- Covers the top and rear flanks of a small camera drone and holds its sliding battery. Datum: nose y=0, centreline x=0, ground z=0; mm.
- Lower body: meets it at z=47.3 back to y=88, then at z=19.2 from y=92. Half width 32 at y=19, 23 at y=122.
- Nose cap: seam from y=5.7 at the centre to 18.9 at the flanks.
- Battery's tail: seam at y=122, its foot at z=24.5.
- 1.7 mm screws from below: (±25.5, 24.3), seat z=48.8; (±13, 128.3), seat z=19.2.
- Battery hooks reach x=±22 at z=33.2 to 36.2 and pull rearward at y=115, about 1 N each from the pack's weight and a cushion that pushes it back. Their buttons, y=118.4 to 130.6, z=32.9 to 40.3, swing inward.
- Contents reach z=57 at x=±13, y=56 to 86; rear hinges at (±24.5, 115.5) reach z=22.5.
- A microSD card, 11 wide, goes in from the rear at x=0, z=19 to 20, just where the lower body's seam runs.
- Warm air must escape.
- 30,000 a year, as light as possible.

The outline changes all along its length, and catches, bosses and vents can come with it in one shot, so this is an injection moulding in PC-ABS. The wall is 1.2 mm. It clears the wiring at z=57 and still keeps the crown below 60.

A 1.2 mm rib inside each flank has its front face at y=115 and starts at x=21.3, so a hook reaching 22 catches by 0.7 mm. The notches for the buttons leave 0.25 mm in front; two side slides form them. The flanks spread into bulges over the rear hinges.

Three scoops with slots in each shoulder let the air out. The screw bosses have 1.4 mm pilot holes that open downward, so no screw shows on top. Under the battery's tail runs a 1.25 mm sill, set back 1.3 mm to make room for the mould's leaning shut-off.

The part in CadQuery (millimetres):

```python
"""Top shell."""

import math
import cadquery as cq

WALL, HULL_WALL = 1.0, 1.2
STERN_WALL = 1.25
DRAFT = 1.0
LEAST_DRAFT = 0.6
GAP = 0.15  # seams between covers
BOSS = 3.8
PILOT = 1.4
HULL = [
    (-1, 49.8, 13.0, 49.8, 16.5, 52.3, 26.0, 53.0, 28.0, 50.0),
    (3, 52.3, 13.8, 52.2, 18.3, 54.3, 27.5, 54.4, 29.6, 51.0),
    (7, 53.6, 14.5, 53.4, 20.3, 55.7, 29.0, 55.8, 31.2, 51.8),
    (12, 54.7, 15.0, 54.4, 22.3, 57.0, 29.6, 57.2, 31.9, 52.3),
    (19, 55.8, 15.2, 55.4, 23.0, 58.0, 29.8, 58.0, 32.0, 52.4),
    (30, 57.3, 15.5, 56.8, 22.8, 58.6, 29.0, 58.0, 31.2, 52.2),
    (44, 58.7, 15.9, 58.2, 22.0, 58.6, 27.2, 56.9, 29.4, 51.6),
    (64, 59.6, 16.0, 58.9, 20.5, 57.4, 24.2, 54.7, 26.3, 50.4),
    (88, 59.4, 15.3, 58.2, 18.5, 55.4, 21.2, 52.7, 23.7, 49.6),
    (104, 58.9, 14.7, 57.6, 17.6, 54.8, 20.4, 52.1, 23.25, 49.5),
    (122, 58.1, 14.3, 56.9, 17.3, 54.2, 20.2, 51.6, 23.05, 49.2),
    (128, 57.4, 13.6, 56.0, 16.6, 53.4, 19.5, 50.8, 22.5, 48.4),
    (132, 55.7, 12.5, 54.6, 15.3, 52.2, 18.1, 49.7, 21.0, 47.4),
    (135, 52.2, 10.6, 51.4, 13.0, 49.7, 15.3, 47.9, 17.6, 46.0),
    (137, 49.0, 7.5, 48.5, 9.3, 47.3, 11.0, 46.1, 12.8, 44.7),
]
SKIRT_DRAFT = 0.8
NOSE_SEAM = [(0, 5.7, 0), (16, 6.6, 2), (31.7, 18.9, 0), (60, 18.9, 0)]
SEAM_Z, SKIRT_Z, SKIRT_TOP_Y, SKIRT_FOOT_Y = 47.3, 19.2, 88, 92
TAIL_SEAM_Y, SILL_Z = 122, 24.5
SILL_SETBACK, SILL_GROOVE = 1.3, (5, 0.35)  # room for the mould's leaning shut-off; width and depth of the way for the battery cap's gate mark
GILL_Y, GILL_PITCH, GILLS, GILL_LENGTH, GILL_DEPTH, GILL_SKEW = 95.5, 10.6, 3, 8.5, 2.0, 3.2
GILL_X = (17.2, 20.9)
SADDLE = [
    (18.0, [(21.5, 92, 0), (32.1, 116, 2), (32.2, 127, 2), (24, 131.2, 2), (11, 133.4, 3), (0, 133.6, 0)]),
    (22.0, [(21.2, 93, 0), (31.2, 116, 2), (31.3, 126.5, 2), (23.6, 130.8, 2), (11, 133.1, 3), (0, 133.3, 0)]),
    (27.0, [(19.6, 96, 0), (24.7, 116, 2), (24.7, 125.4, 2), (20.3, 130, 2), (10.3, 132.3, 3), (0, 132.6, 0)]),
    (32.5, [(18.4, 99, 0), (22.6, 116, 2), (22.6, 124, 2), (18.6, 128.6, 2), (9.5, 131, 3), (0, 131.3, 0)]),
]
FRONT_POST, REAR_POST = (25.5, 24.3), (13, 128.3)  # shell screws
MOUNT_Z = 47.8
CARD_SLOT = (7.2, 18.2, 20.9)  # half width, from, to: for a microSD card, 11 x 1
LATCH_Y = (118.4, 130.6)
LATCH_Z = 36.6
LATCH_H = 7.4
CATCH_Y = 115
CATCH_X = 21.3
HOOK_Z = (33.2, 36.2)


def tan(degrees):
    return math.tan(math.radians(degrees))


def pairs(*places):
    """The places and their mirror images across the centre line."""
    return [(side * x, *rest) for x, *rest in places for side in ((1, -1) if x else (1,))]


def whole(half):
    """A closed outline from the corners of its +x half."""
    return [*half, *((-x, *rest) for x, *rest in reversed(half) if x)]


def oblong(x0, x1, y0, y1, r=0):
    return [(x0, y0, r), (x1, y0, r), (x1, y1, r), (x0, y1, r)]


def row_at(rows, t):
    """The row at t, on smooth curves through the given rows that never overshoot them."""
    k = max(0, min(len(rows) - 2, sum(r[0] <= t for r in rows) - 1))
    h = rows[k + 1][0] - rows[k][0]
    s = (t - rows[k][0]) / h

    def slope(j, i):
        p, q = ((rows[b][i] - rows[b - 1][i]) / (rows[b][0] - rows[b - 1][0]) for b in (max(j, 1), min(j + 1, len(rows) - 1)))
        return 2 * p * q / (p + q) if p * q > 0 else 0

    return [(1 + 2 * s) * (1 - s) ** 2 * rows[k][i] + s * (1 - s) ** 2 * h * slope(k, i) + s * s * (3 - 2 * s) * rows[k + 1][i] + s * s * (s - 1) * h * slope(k + 1, i)
            for i in range(1, len(rows[0]))]


def steps(start, end, count):
    return [start + (end - start) * k / (count - 1) for k in range(count)]


def inset(corners, by):
    """The outline with each side moved inward."""
    points = [cq.Vector(c[0], c[1], 0) for c in corners]
    way = math.copysign(1, sum(a.cross(b).z for a, b in zip(points, points[1:] + points[:1])))
    moved = []
    for k, p in enumerate(points):
        a, b = (p - points[k - 1]).normalized(), (points[(k + 1) % len(points)] - p).normalized()
        q = p + cq.Vector(-a.y - b.y, a.x + b.x, 0) * (way * by / (1 + a.dot(b)))
        ease = corners[k][2] if len(corners[k]) > 2 else 0
        moved.append((q.x, q.y, ease and max(ease - by * way * a.cross(b).z / (1 + a.dot(b)), 0.25)))
    return moved


def outline(corners, axis="z", at=0.0, flowing=False):
    """A closed wire square to the axis. Corners are (u, v, ease): each is rounded from that far before it to that far after it."""
    place = {"x": lambda u, v: cq.Vector(at, u, v), "y": lambda u, v: cq.Vector(u, at, v), "z": lambda u, v: cq.Vector(u, v, at)}[axis]
    points, ends, edges = [place(*c[:2]) for c in corners], [], []
    for k, p in enumerate(points):
        a, b = points[k - 1] - p, points[(k + 1) % len(points)] - p
        ease = corners[k][2] if len(corners[k]) > 2 else 0
        before, after = min(ease, 0.45 * a.Length), min(ease, 0.45 * b.Length)
        if not flowing:
            before = after = min(before, after)
        ends.append((p + a.normalized() * before, p, p + b.normalized() * after))
    for (start, p, end), (following, *_) in zip(ends, ends[1:] + ends[:1]):
        if (end - start).Length > 1e-6:
            edges.append(cq.Edge.makeBezier([start, p, end]) if flowing else cq.Edge.makeTangentArc(start, p - start, end))
        edges.append(cq.Edge.makeLine(end, following))
    return cq.Wire.assembleEdges(edges)


def slab(corners, start, end, draft=0.0, axis="z"):
    """The outline drawn out along the axis, narrowing from start to end by the draft."""
    first = outline(corners, axis, start)
    if draft:
        return cq.Solid.makeLoft([first, outline(inset(corners, abs(end - start) * tan(draft)), axis, end)], True)
    return cq.Solid.extrudeLinear(first, [], cq.Vector(*((end - start) * (axis == name) for name in "xyz")))


def block(x0, x1, y0, y1, z0, z1):
    return cq.Solid.makeBox(x1 - x0, y1 - y0, z1 - z0, cq.Vector(x0, y0, z0))


def post(place, d, start, end, draft):
    """A round boss or hole along z, of diameter d at start, narrowing by the draft."""
    length = abs(end - start)
    return cq.Solid.makeCone(d / 2, d / 2 - length * tan(draft), length, cq.Vector(*place, start), cq.Vector(0, 0, math.copysign(1, end - start)))


def boss(place, root, top):
    """A screw boss, of diameter BOSS at its free end."""
    return post(place, BOSS, top, root, -0.75)


def pilot(place, mouth, floor):
    """The cored hole for a thread-forming screw, with its lead-in."""
    return post(place, PILOT, mouth, floor, LEAST_DRAFT).fuse(post(place, PILOT + 0.5, mouth, mouth + math.copysign(0.3, floor - mouth), 42))


def other_side(shape):
    return shape.mirror("YZ")


def both(*shapes):
    return [*shapes, *map(other_side, shapes)]


def tools(*shapes):
    """Several shapes on one stack, to be cut together."""
    return cq.Workplane("XY").newObject(list(shapes))


def hull_half(y):
    """Corners of the hull's +x half at y, from the top of the flank to the crown."""
    crown, x1, z1, x2, z2, x3, z3, x4, z4 = row_at(HULL, y)
    return [(x4, z4, 2.2), (x3, z3, 4), (x2, z2, 4), (x1, z1, 1.3), (0, crown, 9)]


def hull_section(y, foot):
    half = hull_half(y)
    return whole([(half[0][0] + (half[0][1] - foot) * tan(SKIRT_DRAFT), foot, 0), *half])


def skin(section, stations, wall=0.0):
    """A loft along y; with a wall, the room inside it."""
    return cq.Solid.makeLoft([outline(inset(section(y), wall) if wall else section(y), "y", y, flowing=True) for y in stations])


def before_seam(shift):
    return slab(whole([*((x, y + shift, r) for x, y, r in NOSE_SEAM), (NOSE_SEAM[-1][0], -40, 0)]), -10, 90)


def under_seam():
    """All that lies below the seam between the top shell and the frame."""
    return slab([(-40, SEAM_Z), (SKIRT_TOP_Y, SEAM_Z, 0.8), (SKIRT_FOOT_Y, SKIRT_Z, 1.5), (170, SKIRT_Z), (170, -30), (-40, -30)], -70, 70, axis="x")


def tail_y(z):
    """The battery cap's seam leans for draft."""
    return TAIL_SEAM_Y + (LATCH_Z - z) * tan(DRAFT)


def sill_half():
    """Inside the rounded corner of the battery cap's foot."""
    return cap_section(TAIL_SEAM_Y)[0][0] - 3 * GAP


def cap_room():
    half = sill_half()
    behind = slab([(tail_y(70), 70), (tail_y(SILL_Z), SILL_Z), (150, SILL_Z), (150, 70)], -40, 40, axis="x")
    return behind.intersect(slab(oblong(-half, half, 100, 160), SILL_Z - 1, 70, -DRAFT))


def shoulder_z(x, y):
    corners = hull_half(y)
    (x0, z0, _), (x1, z1, _) = next(pair for pair in zip(corners, corners[1:]) if pair[1][0] <= x)
    return z0 + (z1 - z0) * (x - x0) / (x1 - x0)


def gill(k, grow=0.0):
    """The k-th scoop in the left shoulder; grown, the pad behind it."""
    x0, x1 = GILL_X
    wires = []
    for f in (-grow / (x1 - x0), 1 + grow / (x1 - x0)):
        y = GILL_Y + k * GILL_PITCH + f * GILL_SKEW + 1.3 * grow
        front = y - GILL_LENGTH - 1.3 * grow
        z, z_front = (shoulder_z(x0, at) * (1 - f) + shoulder_z(x1, at) * f - 1.5 * grow for at in (y, front))
        wires.append(outline([(front, z_front + 0.25), (y, z - GILL_DEPTH), (y, z + 4), (front, z + 4)], "x", x0 + f * (x1 - x0)))
    return cq.Solid.makeLoft(wires, True)


def gill_slot(k):
    x0, x1 = GILL_X
    y = GILL_Y + k * GILL_PITCH
    return slab([(x0, y - 1), (x1, y + GILL_SKEW - 1), (x1, y + GILL_SKEW), (x0, y)], 46, 58)


def saddle(wall=0.0):
    return cq.Solid.makeLoft([outline(inset(whole(plan), wall) if wall else whole(plan), "z", z - 0.6 * wall, flowing=True) for z, plan in SADDLE], True)


def latch_window(play):
    """The button's lower edge dips as it swings in."""
    return oblong(LATCH_Y[0] - play, LATCH_Y[1] + play, LATCH_Z - LATCH_H / 2 - 1.8 * play, LATCH_Z + LATCH_H / 2 + play, 1.2 + play)


CAP_FOOT = [(120, SILL_Z + 0.2, 2.6, 30.4), (128, SILL_Z + 0.45, 1.0, 30.6), (133, SILL_Z + 1.0, 0.2, 32), (135.5, SILL_Z + 2, 0.1, 33.5), (137, SILL_Z + 3.2, 0.1, 35)]


def cap_section(y):
    foot, flare, knee = row_at(CAP_FOOT, y)
    half = [(x - 0.012 * (y - TAIL_SEAM_Y) * (x > 0), z, r) for x, z, r in hull_half(y)]
    flank = lambda z: half[0][0] + (half[0][1] - z) * tan(SKIRT_DRAFT)
    return whole([(flank(foot) + flare, foot, 2.2), (flank(knee), knee, 1.5), *half])


stations = steps(3, TAIL_SEAM_Y + 0.6, 21)
room = (
    cq.Workplane(obj=skin(lambda y: hull_section(y, 14), steps(2, TAIL_SEAM_Y + 1.5, 21), HULL_WALL))
    .union(saddle(HULL_WALL))
    .cut(block(-40, 40, tail_y(SILL_Z) + 0.1, 140, SILL_Z - STERN_WALL, 40))  # sill under the battery cap
    .cut(tools(*(boss(p, 60, MOUNT_Z + WALL) for p in pairs(FRONT_POST)), *(boss(p, SILL_Z, SKIRT_Z) for p in pairs(REAR_POST))))
    .cut(tools(*both(*(gill(k, WALL) for k in range(GILLS)))))
    .cut(tools(*both(slab(oblong(CATCH_X, 25, CATCH_Y, CATCH_Y + 1.2), HOOK_Z[0] - 0.4, 53, -0.6))))  # catches for the battery latches
)

edge, (width, depth) = tail_y(SILL_Z), SILL_GROOVE
shell = (
    cq.Workplane(obj=skin(lambda y: hull_section(y, 15), stations))
    .union(saddle())
    .cut(room)
    .cut(tools(before_seam(GAP), under_seam(), cap_room()))
    .cut(slab(oblong(GAP - sill_half(), sill_half() - GAP, edge - 0.5, edge + SILL_SETBACK), SILL_Z - 2, SILL_Z + 0.1))
    .cut(slab(whole([(width / 2, SILL_Z - depth), (width / 2 + 2, SILL_Z + depth)]), edge, 140, axis="y"))
    .cut(tools(*both(*(gill(k) for k in range(GILLS)))))
    .cut(tools(*both(*(gill_slot(k) for k in range(GILLS)))))
    .cut(tools(*both(slab(latch_window(0.25), 21.5, 27, axis="x"))))
    .cut(block(-CARD_SLOT[0], CARD_SLOT[0], 131, 136, *CARD_SLOT[1:]))
    .cut(tools(*(pilot(p, MOUNT_Z + WALL, MOUNT_Z + 8.8) for p in pairs(FRONT_POST)), *(pilot(p, SKIRT_Z, SILL_Z - 0.8) for p in pairs(REAR_POST))))
)

result = shell
```
